A nylon thigh cuff on an exoskeleton cannot be bolted hard to its strut without creeping. This insert takes the load out of the nylon and into the strut.

Measured from the thigh's centre line toward the strut, at the cuff's mid-height, in mm:

- the cuff's inner surface is at 60.5, curved about an axis 12 beyond the centre line, and its outer surface at 70.5; 15 above mid-height the inner surface is at 62;
- a boss on the cuff, 30 wide and 42 high, continues to 82.2;
- the strut's flat face is at 82.5, and two M4 screws come through it, 16 apart vertically, reaching 10.5 past that face.

The cuff's pocket will be cut to follow the insert. Nothing hard may stand proud on the thigh's side. Peak load is 224 N forward or back, with 18.5 N m of twist about the vertical at the strut's face. Yearly need: ten.

The load should spread widely in the nylon and leave through a narrow metal contact, which makes a T: a curved plate with a stem. It is milled from 6061-T6.

The plate is 60 wide, 30 high and 4 thick, and follows the cuff's curve. Its inner face lies at 61.5 mm, 1 mm below the nylon at mid-height. The face is straight while the cuff widens upward, so the top edge stands about 0.5 mm proud: a shortfall, to be eased by hand or padded. The plate is bonded into the cuff with epoxy. Radii of 4 mm join plate and stem.

The stem is 16 mm wide, leaving nearly 7 mm of nylon on each side in the boss. It ends at 82.5 mm, 0.3 beyond the boss, so metal meets metal. For the joint to stay shut under 18.5 N m, the two screws must clamp with 18.5 / (0.016 / 6) = 6.9 kN together, which two high-strength M4 screws can give. Their threads are 12 mm deep for that reason, and end blind inside the stem.

The model, in build123d:

```python
"""Cuff plate."""

from math import cos, radians, sin, tan
from build123d import *

PITCH = {2: 0.4, 2.5: 0.45, 3: 0.5, 4: 0.7, 5: 0.8, 6: 1, 10: 1.5}
CORE = {2: 1.6, 2.5: 2.05, 3: 2.5, 4: 3.3, 5: 4.2, 6: 5, 10: 8.5}
THREAD_DEPTH = {"lug": 12, "post": 12.5, "housing": 7, "hub": 11.5, "bar": 11.5, "shaft": 10.5, "saddle": 12}
STRUT = 19
CUFF_D = (150, 132)
CUFF_IN = 92
CUFF_PITCH = 16
CUFF_THICK = 10
CUFF_OFFSET = 12
SADDLE, SADDLE_STEM, SADDLE_SUNK, SADDLE_R = (60, 30, 4), 16, 1, 4


def circle_of(radius, first, count=3):
    return [polar(radius, first + 360 * k / count) for k in range(count)]


def polar(radius, angle):
    return radius * cos(radians(angle)), radius * sin(radians(angle))


def inside_corners(sketch):
    """The vertices at which a sketch's outline turns into its material."""
    face, found = sketch.faces()[0], []
    for v in face.vertices():
        if sum(face.is_inside((v.X + x, v.Y + y, 0)) for x, y in circle_of(0.2, 2, 36)) > 19:
            found.append(v)
    return found


class Blind(BasePartObject):
    """A blind hole down from each location: tapped to depth, drilled three pitches deeper."""

    def __init__(self, size, depth):
        core, floor = CORE[size] / 2, depth + 3 * PITCH[size]
        points = [(0, 0), (size / 2, 0), (size / 2, depth), (core, depth), (core, floor), (0, floor + core / tan(radians(59)))]
        super().__init__(Solid.revolve(Face(Wire.make_polygon([(r, 0, -z) for r, z in points])), 360, Axis.Z), mode=Mode.SUBTRACT)


def facing(origin, way, x=None):
    """A place whose z points along way."""
    return Location(Plane(origin, z_dir=way) if x is None else Plane(origin, x_dir=x, z_dir=way))


CUFF_FACE, CUFF_MIDDLE = CUFF_IN - STRUT / 2, sum(CUFF_D) / 4
SADDLE_INSIDE = CUFF_MIDDLE - CUFF_THICK + CUFF_OFFSET + SADDLE_SUNK


def saddle_section(play=0):
    wide, _, thick = SADDLE
    with BuildSketch() as section:
        with Locations((-CUFF_OFFSET, 0)):
            Circle(SADDLE_INSIDE + thick)
        Rectangle(CUFF_FACE, wide + 2 * play, align=(Align.MIN, Align.CENTER), mode=Mode.INTERSECT)
        Rectangle(CUFF_FACE, SADDLE_STEM + 2 * play, align=(Align.MIN, Align.CENTER))
        fillet(inside_corners(section), SADDLE_R)
    return section.sketch


with BuildPart() as piece:
    extrude(saddle_section(), SADDLE[1] / 2, both=True)
    with Locations((-CUFF_OFFSET, 0)):
        Hole(SADDLE_INSIDE)
    with Locations(*[facing((CUFF_FACE, 0, s * CUFF_PITCH / 2), (1, 0, 0)) for s in (-1, 1)]):
        Blind(4, THREAD_DEPTH["saddle"])

result = piece.part
```
